The battery of a 10-inch quadcopter rides on this deck, above the electronics. Make 10,000 a year.

Coordinates in mm from the board centre, y to the nose:
- M3 standoffs at (±17.5, 93), (±13, ±46.5) and (±10.5, -109.5).
- Battery and load, 2.5 kg, strapped on between y -52 and 52; at full thrust they press down with 120 N, in a 20 g landing with 490 N. Screw ends stand 8 below the deck.
- A silicone pad 3 thick, glued to the deck, carries the battery clear of the standoff screws' heads, which are 1.65 high.
- Two camera plates 2.5 thick, inner faces 19 apart, with 6 long tabs at y 81 and 94. This deck holds them fore and aft; cameras up to 19.4 must go in.
- The camera pivots at y 100, midway between the decks, and tilts up by 40 degrees at most.
- Battery lead passes down behind the battery.
- Antenna in a hole 9 across at y -97, tied on both sides.
- Room: 240 x 50. Outdoors; leads must not chafe.

The span between the middle standoffs, 93 mm, sets the thickness. In 2.5 mm carbon-epoxy, with 14.6 mm of material left between the windows at mid-span, 120 N gives 120 x 93 / 8 = 1,400 N mm and, with the edge chamfers taken off the section, 95 MPa, against 600 for the sheet. It sags at most about 1.2 mm of the 8 available. A 20 g landing, 490 N, gives 5,700 N mm, about 390 MPa and up to 5 mm of sag. It is too much for 2 mm sheet: at about 610 MPa and up to 10 mm of sag, the deck could crack and strike the screw ends.

The plate is routed. Three bays of triangular windows leave crossed ribs under the battery, and the 31 mm waist takes the strap.

The camera slots are 6.1 mm long with flat ends, dog-boned for a round cutter, so the tabs have only 0.1 mm fore and aft. The slots' 0.2 mm of side play lies outward, for the wider cameras.

The nose is hollowed for the camera's view. A long tapering window behind the battery passes its lead, and the antenna hole has a tie slot on each side. Edges carry a 0.3 mm chamfer.

The model, in CadQuery:

```python
"""Top plate."""

import math

import cadquery as cq

TOP_T = 2.5  # in a 20 g landing, 2 mm could crack and sag onto the screw ends
EDGE = 0.3  # chamfer on the plates' edges: it spares the wiring and leads screws and tabs in
M3_CLEAR = 3.2
CAMERA_W = 19  # 19 mm micro camera, M2 side screws
STANDOFFS = [(17.5, 93), (13, 46.5), (13, -46.5), (10.5, -109.5)]
DECK_HALF_W = 15.5  # the waist that the battery strap goes round
TOP_HALF = [
    (0, 88, 10.5), (12.5, 106, 2), (19.5, 102, 8), (22.5, 92.5, 9), (17, 83, 14), (17, 42, 5),
    (DECK_HALF_W, 38, 5), (DECK_HALF_W, -38, 5),
    (17, -42, 5), (17, -50, 30), (14.5, -95.5, 3), (17, -99, 2), (13.5, -113.5, 3),
    (9, -113.5, 2), (0, -102.5, 7),  # notch for the antenna mount
]
NOSE_WINDOW = [(0, 77, 2), (5.5, 72, 2), (5.5, 63, 3), (0, 58.5, 2)]
TAIL_WINDOW = [(7.5, -53, 3), (5.5, -86.5, 2), (0, -90.5, 2)]  # for the battery lead
ANTENNA_Y, ANTENNA_D = -97, 9
TIE_SLOT_X, TIE_SLOT_L, TIE_SLOT_W = 7, 6.5, 2.4
TRUSS_WINDOW = [(2.2, 0, 1.5), (11, 8.8, 1.5)]  # four to a bay
TRUSS_BAYS, TRUSS_PITCH = 3, 25.5
CAMERA_T = 2.5
CAMERA_X = (CAMERA_W + CAMERA_T) / 2
TAB_L = 6
TAB_PLAY = 0.2  # for thick sheet; the play lies outward, so that a camera of 19 to 19.4 goes in
TAB_END_PLAY = 0.1  # between the flat ends of the top plate's slots
BONE_L, BONE_D = 3.8, 2  # dog-bone across each end of a top plate slot
TOP_TABS = (81, 94)


def both_sides(places):
    return [(side * x, y) for x, y in places for side in (1, -1)]


def across_x(half):
    """All corners of an outline whose halves mirror each other at x = 0."""
    return half + [(-x, y, r) for x, y, r in reversed(half) if x]


def across_y(half):
    """All corners of an outline whose halves mirror each other at y = 0."""
    return half + [(x, -y, r) for x, y, r in reversed(half) if y]


def outline(corners):
    """A wire of straight lines and the arcs that round its corners."""
    points = [cq.Vector(x, y, 0) for x, y, _ in corners]
    arcs = []
    for i, (_, _, r) in enumerate(corners):
        corner = points[i]
        back = (points[i - 1] - corner).normalized()
        ahead = (points[(i + 1) % len(points)] - corner).normalized()
        half_angle = back.getAngle(ahead) / 2
        setback = r / math.tan(half_angle)
        middle = corner + (back + ahead).normalized() * (r / math.sin(half_angle) - r)
        arcs.append((corner + back * setback, middle, corner + ahead * setback))
    last = arcs[-1][2]
    path = cq.Workplane("XY").moveTo(last.x, last.y)
    for start, middle, end in arcs:
        path = path.lineTo(start.x, start.y).threePointArc((middle.x, middle.y), (end.x, end.y))
    return path.close()


def tab_places(stations):
    """The middles of the slots for the camera plates' tabs."""
    return both_sides([(CAMERA_X + TAB_PLAY / 2, y) for y in stations])


def cut_dog_bone_slots(plate):
    """The top plate's slots, whose flat ends hold the camera plates fore and aft."""
    between = TAB_L + TAB_END_PLAY - BONE_D
    places = tab_places(TOP_TABS)
    ends = [(x, y + side * between / 2) for x, y in places for side in (1, -1)]
    return (
        plate
        .pushPoints(places).rect(CAMERA_T + TAB_PLAY, between).cutBlind(TOP_T)
        .pushPoints(ends).slot2D(BONE_L, BONE_D).cutBlind(TOP_T)
    )


def cut_truss_windows(plate):
    """Triangular windows that leave crossed ribs in the battery deck."""
    triangle = outline(across_y(TRUSS_WINDOW)).extrude(TOP_T)
    for bay in range(TRUSS_BAYS):
        y = (bay - (TRUSS_BAYS - 1) / 2) * TRUSS_PITCH
        for angle in (0, 90, 180, 270):
            plate = plate.cut(triangle.rotate((0, 0, 0), (0, 0, 1), angle).translate((0, y, 0)))
    return plate


plate = outline(across_x(TOP_HALF)).extrude(TOP_T)
for window in (NOSE_WINDOW, TAIL_WINDOW):
    plate = plate.cut(outline(across_x(window)).extrude(TOP_T))
plate = cut_truss_windows(plate)
plate = cut_dog_bone_slots(plate)

result = (
    plate
    .pushPoints(both_sides([(TIE_SLOT_X, ANTENNA_Y)]))
    .slot2D(TIE_SLOT_L, TIE_SLOT_W, 90).cutBlind(TOP_T)
    .pushPoints(both_sides(STANDOFFS)).circle(M3_CLEAR / 2).cutBlind(TOP_T)
    .pushPoints([(0, ANTENNA_Y)]).circle(ANTENNA_D / 2).cutBlind(TOP_T)
    .faces("|Z").edges().chamfer(EDGE)
)
```
